- Closes and insulates the back of a solar laminate whose glass measures 2166 x 1297 mm.
- It bonds to a clear film that melts at 145 °C under vacuum. Live wires lie only 0.12 mm below it, in a 1500 V class II system.
- Datum: the centre of the pane. Pairs of copper tails come through at 0 and ±426 mm across the width, at mid-length. Each tail is 8 mm wide along the pane and 0.4 mm thick. The pair's centres are 6.4 mm apart across the width.
- A junction box is glued over each pair. A dam under it, 15 mm across by 13 mm along the pane, keeps adhesive off the tails and needs flat sheet all round.
- Light passes between the cells and should not be lost.
- The other parts weigh 30.4 kg; the module may weigh 35 kg.
- Outdoors, -40 to +85 °C, 25 years.
- 500,000 a year.

With 4.6 kg left for the back, a second pane is out: 2 mm of glass this size weighs 14 kg. A 0.3 mm polyester film weighs about 1.2 kg and stays solid at the 145 °C of laminating.

The sheet has to insulate by itself, because the film over the wires is thin. At 1500 V the field across 0.3 mm is 5 kV/mm, low for polyester. White film throws light from between the cells back toward the front.

Ordinary polyester does not last 25 years outdoors: sun and damp heat make it brittle, and a crack would lay the live wires open. The film has to be a backsheet grade, stabilised against UV and hydrolysis.

It is cut from the roll and ends flush with the glass, 2166 x 1297 mm.

Three openings let the tails out, each 8 mm across and 11 mm along the pane. They leave 0.6 mm outside each tail and 1.5 mm at its edges, so the sheet can be lowered over upright tails. The box's dam still reaches past the opening by 3.5 mm and 1 mm, and so has sheet to stand on. Corners of 1 mm radius keep a tear from starting there.

The model, in CadQuery:

```python
"""Backsheet."""

import cadquery as cq

LENGTH = 2172
WIDTH = 1303
GLASS_INSET = 3
BACKSHEET_T = 0.3
PANE_L, PANE_W = LENGTH - 2 * GLASS_INSET, WIDTH - 2 * GLASS_INSET
SLIT_L, SLIT_W, SLIT_R = 8, 11, 1  # for the ribbons' tails
CELL_W = 210
COLUMN_GAP = 3
COLUMN_PITCH = CELL_W + COLUMN_GAP
BOX_PITCH = 2 * COLUMN_PITCH
thickness = BACKSHEET_T
slit = True

sheet = cq.Workplane("XY").rect(PANE_W, PANE_L).extrude(thickness)

if slit:
    slits = (
        cq.Workplane("XY")
        .rarray(BOX_PITCH, 1, 3, 1)
        .rect(SLIT_L, SLIT_W)
        .extrude(thickness)
        .edges("|Z")
        .fillet(SLIT_R)
    )
    sheet = sheet.cut(slits)

result = sheet
```
